This is the foot of a small tower, 63 x 106 mm outside, that holds a motor over a belt drive. Datum: tower's rear end x 0, centre line y 0, base plate's top z 0.

- The motor's carrier plate, 48 x 61.8 x 7 mm, is centred at x 33. It must slide 2 mm rearward to tension the belt and 4 mm forward to release it, then be clamped. Belt pull is 40 N.
- The shaft and its 14 mm pulley pass down through the foot. The pulley's two set screws, at z 3 and a quarter turn apart, are tightened from the rear.
- Sheet skins, 1.5 mm thick, close all four sides and are screwed on at z 4.5 to 5. The forward one is held from the rear, since a sensor stands close in front of it.
- Cables go down near y -35, a 4 mm vacuum tube at x 30, y 34.
- The base has 3 mm dowels at x 10, y ±9, and M4 threads at x 20 and 43, y ±46.5.
- The wafer's static runs to earth from the base through this foot into the forward skin.

Clean room. 400 a year.

Sliding, clamping and skin fixing all meet here, so I make one solid frame, milled from 20 mm 6061 plate and anodised. Its underside, forward face, screw seats and threads are masked, since anodising insulates and would cut the wafer's way to earth. The body is 60 x 103 x 10 mm, which puts the skins flush with the tower's outside.

A guide 1 mm deep and 62 mm wide keeps the carrier square while it slides. At the rear a lug rises to z 16; a draw screw through it pulls the carrier back against the belt. The 20 mm plate lets the lug stay in one piece with the frame. Four M4 threads clamp the carrier.

The central 26 x 42 mm window passes pulley and shaft, and two side windows take cables and tube. A 3.4 mm hole from the rear admits the key at z 3. The forward skin's two long screws go in from the open rear, through aligned holes on both sides of the central window. Base screws are sunk 6.5 mm.

The model, in build123d:

```python
"""Tower frame.

The solid has z = 0 on the base plate's top. Names that end in _Z, and the z of PANEL_SCREWS, count from 17 mm below it.
"""

from collections import namedtuple
from build123d import *

PITCH = {2: 0.4, 2.5: 0.45, 3: 0.5, 4: 0.7, 5: 0.8}  # metric coarse
CLEAR = {2: 2.4, 2.5: 2.9, 3: 3.4, 4: 4.5}  # clearance holes
COUNTERBORE = {3: 6, 4: 8}
COUNTERSINK = {2: 4.5, 4: 9}  # ISO 10642
LEAD_IN = 0.3
DRILL_POINT = 0.3  # length of a 118 degree point, in diameters
DOWEL_SLIP = 3.03
SHEET = 1.5
DOWN = (0, 0, -1)
LEFT = (-1, 0, 0)
RIGHT = (1, 0, 0)
FRONT = (0, -1, 0)
REAR = (0, 1, 0)
Holes = namedtuple("Holes", "name kind size spots way depth blind extra", defaults=(False, 0))  # extra: a counterbore's depth, or a pipe thread's pitch


def at(spots, z, dx=0, dy=0):
    return [(x + dx, y + dy, z) for x, y in spots]


def grid(xs, ys):
    return [(x, y) for x in xs for y in ys]


def both(v):
    return (-v, v)


WIDTH = 106
HALF = WIDTH / 2
BASE_Z = 17
TOWER_L = 63
MOTOR_X = 33  # 207 between centres, for a belt of 512
SET_SCREW_Z = 20
FRAME_SCREWS, FRAME_DOWELS, FRAME_SCREW_SEAT = grid((20, 43), both(46.5)), [(10, -9), (10, 9)], 6.5
INNER, WALL_X = HALF - SHEET, TOWER_L - SHEET
FRAME_T, FRAME_TAPER, FRAME_FLAT = 10, 4, 30
GUIDE_DEPTH, PULLEY_WINDOW, FRAME_WINDOW, WINDOW_R = 1, (26, 42), (20, 51, 30, 40.5), 4.5
PLATE_W = 62
PLATE_T = 7
PLATE_R = 3
PLATE_Z = BASE_Z + FRAME_T - GUIDE_DEPTH
MOTOR_Z = PLATE_Z + PLATE_T
PLATE_SCREWS = grid(both(15), both(25.5))
DRAW_LUG, DRAW_Z = (3.5, 6.5, -7, 7), MOTOR_Z - 3  # a screw through this lug draws the belt tight
GUIDE = (DRAW_LUG[1], 2 * TOWER_L, *both(PLATE_W / 2), PLATE_R + 0.5)
LOW_SCREW_Z, COVER_SCREW_X, END_SCREW_Y = 21.5, (10.5, 53.5), 24
PANEL_SCREWS, PANEL_SCREW_SEAT = grid(both(14.5), [22]), 7.8  # y and z; they run through the frame from its open end
NEAR_WEB, FAR_WEB = MOTOR_X - PULLEY_WINDOW[0] / 2 - SHEET, WALL_X - MOTOR_X - PULLEY_WINDOW[0] / 2
FRAME_HOLES = [Holes("base screws", "counterbored", 4, at(FRAME_SCREWS, FRAME_T), DOWN, FRAME_T, False, FRAME_SCREW_SEAT),
               Holes("base dowels", "reamed", DOWEL_SLIP, at(FRAME_DOWELS, FRAME_T - GUIDE_DEPTH), DOWN, FRAME_T - GUIDE_DEPTH),
               Holes("motor plate screws", "tapped", 4, at(PLATE_SCREWS, FRAME_T - GUIDE_DEPTH, MOTOR_X), DOWN, FRAME_T - GUIDE_DEPTH),
               Holes("front cover screws", "tapped", 3, [(x, -INNER, LOW_SCREW_Z - BASE_Z) for x in COVER_SCREW_X], REAR, 5.5, True),
               Holes("rear cover screws", "tapped", 3, [(x, INNER, LOW_SCREW_Z - BASE_Z) for x in COVER_SCREW_X], FRONT, 5.5, True),
               Holes("end screws", "tapped", 3, [(SHEET, y, LOW_SCREW_Z - BASE_Z) for y in both(END_SCREW_Y)], RIGHT, 5.5, True),
               Holes("draw screw", "plain", CLEAR[3], [(DRAW_LUG[0], 0, DRAW_Z - BASE_Z)], RIGHT, DRAW_LUG[1] - DRAW_LUG[0]),
               Holes("key for the pulley", "plain", CLEAR[3], [(SHEET, 0, SET_SCREW_Z - BASE_Z)], RIGHT, NEAR_WEB),
               Holes("panel screw heads", "counterbored", 3, [(SHEET, y, z - BASE_Z) for y, z in PANEL_SCREWS], RIGHT, NEAR_WEB, False, PANEL_SCREW_SEAT),
               Holes("panel screws", "plain", CLEAR[3], [(WALL_X, y, z - BASE_Z) for y, z in PANEL_SCREWS], LEFT, FAR_WEB)]
BOTTOM = (Align.CENTER, Align.CENTER, Align.MIN)


def level(z):
    return Plane.XY.offset(z)


def along(spot, way):
    return Location(Plane(spot, z_dir=way))


def patch(x0, x1, y0, y1, r=0, mode=Mode.ADD):
    """Adds a rectangle between those limits to the sketch."""
    with Locations(((x0 + x1) / 2, (y0 + y1) / 2)):
        RectangleRounded(x1 - x0, y1 - y0, r, mode=mode) if r else Rectangle(x1 - x0, y1 - y0, mode=mode)


def block(x0, x1, y0, y1, z0, z1, mode=Mode.ADD):
    with Locations((x0, y0, z0)):
        Box(x1 - x0, y1 - y0, z1 - z0, align=Align.MIN, mode=mode)


def rod(spots, way, d, length, mode=Mode.ADD):
    with Locations(*[along(spot, way) for spot in spots]):
        Cylinder(d / 2, length, align=BOTTOM, mode=mode)


def seat(spot, way, d, depth, lead_in=LEAD_IN):
    """A bored seat with its lead-in."""
    rod([spot], way, d, depth, Mode.SUBTRACT)
    with Locations(along(spot, way)):
        Cone(d / 2 + lead_in, d / 2, lead_in, align=BOTTOM, mode=Mode.SUBTRACT)


def thread_pitch(holes):
    return holes.extra or PITCH[holes.size]


def tap_drill(holes):
    return round((holes.size - thread_pitch(holes)) * 20) / 20


def drill(table):
    """Cuts every hole of a piece's hole table."""
    for h in table:
        if h.kind == "reamed":
            for spot in h.spots:
                seat(spot, h.way, h.size, h.depth)
        else:
            rod(h.spots, h.way, CLEAR[h.size] if h.kind.startswith("counter") else h.size, h.depth, Mode.SUBTRACT)
        if h.kind == "plain" and h.blind:  # the drill's point
            with Locations(*[along(spot, h.way) * Pos(0, 0, h.depth) for spot in h.spots]):
                Cone(h.size / 2, 0, DRILL_POINT * h.size, align=BOTTOM, mode=Mode.SUBTRACT)
        elif h.kind == "tapped" and h.blind:
            rod(h.spots, h.way, tap_drill(h), h.depth + 2 * thread_pitch(h), Mode.SUBTRACT)
        elif h.kind == "counterbored":
            rod(h.spots, h.way, COUNTERBORE[h.size], h.extra, Mode.SUBTRACT)
        elif h.kind == "countersunk":
            with Locations(*[along(spot, h.way) for spot in h.spots]):
                Cone(COUNTERSINK[h.size] / 2, h.size / 2, (COUNTERSINK[h.size] - h.size) / 2, align=BOTTOM, mode=Mode.SUBTRACT)


with BuildPart() as p:
    with BuildSketch():
        right = [(WALL_X - FRAME_TAPER, -INNER), (WALL_X, -FRAME_FLAT), (WALL_X, FRAME_FLAT), (WALL_X - FRAME_TAPER, INNER)]
        Polygon(*right, *[(TOWER_L - x, -y) for x, y in right], align=None)
        with Locations((MOTOR_X, 0)):
            RectangleRounded(*PULLEY_WINDOW, WINDOW_R, mode=Mode.SUBTRACT)
        x0, x1, y0, y1 = FRAME_WINDOW
        patch(x0, x1, y0, y1, WINDOW_R, Mode.SUBTRACT)
        patch(x0, x1, -y1, -y0, WINDOW_R, Mode.SUBTRACT)
    extrude(amount=FRAME_T)
    with BuildSketch(level(FRAME_T)):  # guide of the motor plate
        patch(*GUIDE)
    extrude(amount=-GUIDE_DEPTH, mode=Mode.SUBTRACT)
    block(*DRAW_LUG, FRAME_T, MOTOR_Z - BASE_Z)
    drill(FRAME_HOLES)

result = p.part
```
